Under each drone motor we need a housing for its speed controller that also closes the clamp on the arm. Origin: motor axis at the joint with the motor's base; z is down, away from the motor. The base is 90 mm round and tapers toward -X. The 40 mm tube ends at x = -60, with a 5 mm hole through it at x = -80. M4 screws come from the base at x = -80 and -93, y = ±26.5. The base has M3 threads at (28, ±26).

The controller is 58 x 42 mm, its corners rounded to 7 mm, with 7.3 mm holes at x = ±14.2; its motor socket is 15.3 mm high and reaches out to y = -40. Its leads loop above it, so allow 21 mm inside. It needs cooling. On two of the six arms a spray rod hangs outside on two M3 screws at x = ±14.2. A lamp is glued on outside, over its wire's hole at x = -47.

The rotor lifts 150 N on its axis. A gasket 0.8 mm thick lies in the joint, and a soft bung round the arm's leads, with a flange of 41 x 4 mm, shuts the tube's end and the clamp round it. IP65, 18,000 a year.

The housing has to grip, seal and carry heat away, so it is one A380 die casting, 24 mm deep with 2.5 mm walls and 2° of draft. The controller lies on the metal floor, in the rotor's wash.

The clamp's half stops 0.6 mm short of the joint, so the screws squeeze the tube before the halves meet. Lift presses it on the tube's end with 150 x 100/40 = 375 N. Four ears, 10 mm high and tied by webs, are tapped M4. A cast pin of 4.95 mm enters the tube's hole and keeps the motor upright.

The rod threads are blind, 7 mm deep, with 2.25 mm of metal left above the core hole, so no water gets in there. Their bosses are about 7 mm across at the floor and locate the controller in its 7.3 mm holes. Two deep wells let the M3 screws reach the base from below. Only holes and threads are machined; then it is painted.

The model, in CadQuery:

```python
"""Controller tray."""

import math
import cadquery as cq

CAST_DRAFT = 2
M3_PITCH, BLIND_RUN_OUT, DRILL_POINT = 0.5, 1.5, 0.3  # blind M3: the core drill goes three pitches past the thread; its point, in diameters
TUBE_D, TUBE_BORE = 40, 37
TUBE_R = TUBE_D / 2
MOTOR_R = 45
CAST_WALL = 2.5
TRAY_H = 24
MOUNT_TAPER = [(-22, 39), (-58, 23.5)]
CLAMP_R = 23.5
CLAMP_END = -100
CLAMP_GAP = 0.6
EAR_H = 10
EAR_D = 9.6
COOLING_RIBS = (-63, -69)
CLAMP_SCREWS = [(x, y) for x in (-80, -93) for y in (-26.5, 26.5)]  # tightened to 1 N m
CLAMP_FRONT, EAR_WEB = -49, 6
KEY_X, KEY_D, KEY_PLAY = -80, 5, 0.05  # a pin in each half of the clamp enters the tube
GATE_LAND = (8, 3.4)
TRAY_SCREWS, TRAY_SEAT = [(28, -26), (28, 26)], 4
ROD_PCD = 28.4  # nozzle mount, two M3
ROD_THREAD_D, ROD_THREAD_L = 3, 7
ROD_BOSS_D = 6.4
ROD_BOSS_H = 11.5
TRAY_EDGE, TRAY_RECESS, TRAY_RING = 2, (10, 0.5), (17, 19.5, 0.7)
LAMP_X = -47
X = (1, 0, 0)
Z = (0, 0, 1)
DOWN = (0, 0, -1)
SIDES = (1, -1)


def tan(angle):
    return math.tan(math.radians(angle))


def peg(at, d, length, along=Z, draft=0):
    """A round boss or hole that narrows by its draft."""
    at, along = cq.Vector(*at), cq.Vector(*along)
    if draft:
        return cq.Solid.makeCone(d / 2, d / 2 - length * tan(draft), length, at, along)
    return cq.Solid.makeCylinder(d / 2, length, at, along)


def turned(profile):
    """A profile of (radius, z) turned about Z."""
    return cq.Workplane("XZ").polyline(profile).close().revolve(360, (0, 0, 0), (0, 1, 0))


def mount_plan():
    """The round housing and its taper toward the clamp."""
    (xa, ya), (xb, yb) = MOUNT_TAPER
    # where the taper leaves the circle
    dx, dy = xb - xa, yb - ya
    a, b, c = dx**2 + dy**2, xa * dx + ya * dy, xa**2 + ya**2 - MOTOR_R**2
    s = (-b + math.sqrt(b**2 - a * c)) / a
    x, y = xa + s * dx, ya + s * dy
    return (
        cq.Workplane("XY")
        .moveTo(x, -y)
        .threePointArc((MOTOR_R, 0), (x, y))
        .lineTo(xb, yb)
        .lineTo(xb, -yb)
        .close()
    )


def mount_half(height, edge):
    """Housing, half clamp and ears, raised from the split along Z."""
    (x0, y), (x1, _) = CLAMP_SCREWS[1], CLAMP_SCREWS[3]
    housing = mount_plan().extrude(height, taper=CAST_DRAFT).faces(">Z").edges().chamfer(edge)

    lean = height * tan(CAST_DRAFT)
    front = CLAMP_FRONT + 3
    clamp = (
        cq.Workplane("XZ")
        .polyline([(CLAMP_END, 0), (front, 0), (front - lean, height), (CLAMP_END + lean, height)])
        .close()
        .extrude(CLAMP_R + 5, both=True)
        .intersect(cq.Workplane(obj=peg((CLAMP_END, 0, 0), 2 * CLAMP_R, 60, X)))
    )

    # land for the gate
    land = cq.Workplane("XY").center(MOTOR_R - 1, 0).rect(2, GATE_LAND[0]).extrude(GATE_LAND[1])

    flange = (
        cq.Workplane("XY")
        .center((x0 + x1) / 2, 0)
        .rect(x0 - x1 + 10 - 2 * 4.9, 2 * y + 10 - 2 * 4.9)
        .offset2D(4.9)
        .extrude(3.5, taper=CAST_DRAFT)
    )
    half = housing.union(clamp).union(land).union(flange)
    for at in CLAMP_SCREWS:
        half = half.union(cq.Workplane(obj=peg((*at, 0), EAR_D, EAR_H, draft=CAST_DRAFT)))
    for x in (x0, x1):
        half = half.union(cq.Workplane("XY").center(x, 0).rect(EAR_WEB, 2 * y).extrude(EAR_H, taper=CAST_DRAFT))
    for x in COOLING_RIBS:
        rib = cq.Workplane("XY").center(x, 0).rect(2.8, 2 * y).extrude(12, taper=CAST_DRAFT)
        half = half.union(rib.intersect(cq.Workplane(obj=peg((x - 5, 0, 0), 2 * CLAMP_R + 3, 10, X))))
    return half


def tube_key():
    return peg((KEY_X, 0, TUBE_R + 0.5), KEY_D - KEY_PLAY, TUBE_R + 0.5 - TUBE_BORE / 2, DOWN, CAST_DRAFT)


def tray_cavity():
    """The room for the controller, around the screw and nozzle mount bosses."""
    cavity = mount_plan().offset2D(-CAST_WALL).extrude(TRAY_H - CAST_WALL, taper=CAST_DRAFT)
    for at in TRAY_SCREWS:
        cavity = cavity.cut(cq.Workplane(obj=peg((*at, 0), 10.6, TRAY_H, draft=-CAST_DRAFT)))
    for side in SIDES:
        boss = peg((side * ROD_PCD / 2, 0, TRAY_H - ROD_BOSS_H), ROD_BOSS_D, ROD_BOSS_H, draft=-CAST_DRAFT)
        cavity = cavity.cut(cq.Workplane(obj=boss))
    return cavity


def tray_openings():
    """Screw wells, the nozzle mount's recess and ring, and the lamp's wire hole, cored from outside."""
    well = turned([(0, 0), (1.7, 0), (1.8, TRAY_SEAT), (3.1, TRAY_SEAT), (3.7, TRAY_H), (0, TRAY_H)])
    inner, outer, deep = TRAY_RING
    groove = turned([(inner, TRAY_H), (inner + deep, TRAY_H - deep), (outer - deep, TRAY_H - deep), (outer, TRAY_H)])
    return [
        *[well.translate((*at, 0)) for at in TRAY_SCREWS],
        groove,
        cq.Workplane(obj=peg((0, 0, TRAY_H), *TRAY_RECESS, DOWN, CAST_DRAFT)),
        cq.Workplane(obj=peg((LAMP_X, 0, TRAY_H), 4.4, CAST_WALL, DOWN, CAST_DRAFT)),
    ]


def tray_blank():
    """Holds the controller and closes the clamp; Z points away from the motor."""
    tray = (
        mount_half(TRAY_H, TRAY_EDGE)
        .cut(tray_cavity())
        .cut(cq.Workplane(obj=peg((CLAMP_END, 0, 0), TUBE_D, CLAMP_FRONT - CLAMP_END, X)))
        .union(cq.Workplane(obj=tube_key()))
    )
    # the gap lets the clamp squeeze
    tray = tray.cut(cq.Workplane("XY", origin=(0, 0, CLAMP_GAP - 5)).box(400, 400, 10))
    for opening in tray_openings():
        tray = tray.cut(opening)
    return tray


def blind_tap(d, depth):
    """A blind thread from the top of the tray, with what the core drill takes out under it."""
    core = d - M3_PITCH
    bottom = TRAY_H - depth - BLIND_RUN_OUT
    return turned([
        (0, TRAY_H),
        (d / 2, TRAY_H),
        (d / 2, TRAY_H - depth),
        (core / 2, TRAY_H - depth),
        (core / 2, bottom),
        (0, bottom - DRILL_POINT * core),
    ])


result = tray_blank()
for at in CLAMP_SCREWS:
    result = result.cut(cq.Workplane(obj=peg((*at, EAR_H), 4, EAR_H, DOWN)))
for side in SIDES:
    result = result.cut(blind_tap(ROD_THREAD_D, ROD_THREAD_L).translate((side * ROD_PCD / 2, 0, 0)))
```
